A tracked machine carries each travel motor on a 12 mm steel plate that projects behind its track frame. The plate needs bracing against bending sideways.

Datum: motor axis, on the plate's inboard face.
- A hollow cross beam meets this face. Its rear side is 195 mm ahead of the axis; it is 80 mm high, with its middle 37 mm above the axis.
- The box-shaped frame ends 167 mm ahead; there the plate is 180 mm high.
- Round the motor the plate ends at radius 120 mm.
- The motor body is 138 mm across. M10 hexagon screws sit on a 175 mm circle.
- The track pulls the sprocket forward with up to 20 kN, 70 mm outboard of the datum face.
- One brace goes above the motor and one below; a single shape should serve both.
- Mud and stones; welding is possible.
- 240 a year.

The pull acts 64 mm from the plate's middle: 20 kN × 64 mm = 1.28 kN m. On a section of 180 × 12 mm that gives about 296 MPa, too much for a part that is shaken all day. Depth is the cheap cure, so the brace is a rib standing on edge.

It is laser-cut from 10 mm S355, which welds readily to plate and beam. It is 70 mm deep at the beam and keeps that depth past the frame's end, since the pull bends the plate equally all the way from the motor to the frame. Over its last 60 mm it tapers to 15 mm, so that the stiffness doesn't stop abruptly.

The length of 185 mm takes it from the beam to just past the point nearest the motor's axis. Set with its near face 103 mm from the axis, it clears the screw heads' corners by 6 mm and still leaves a weld land inside the plate's 120 mm edge. A flat plate has no hand, so one cut shape serves above and below, left and right.

The part in CadQuery (millimetres):

```python
"""Motor rib. x from the beam, y from the inner plate."""

import cadquery as cq

MOTOR_RIB = (185, 70)
MOTOR_RIB_T = 10

length, height = MOTOR_RIB
result = (
    cq.Workplane("XY")
    .polyline([(0, 0), (length, 0), (length, 15), (length - 60, height), (0, height)])
    .close()
    .extrude(MOTOR_RIB_T)
    .edges("|Z").edges(">X").edges(">Y").fillet(5)
    .edges("|Z").edges(">Y").edges(">X").fillet(30)
)
```
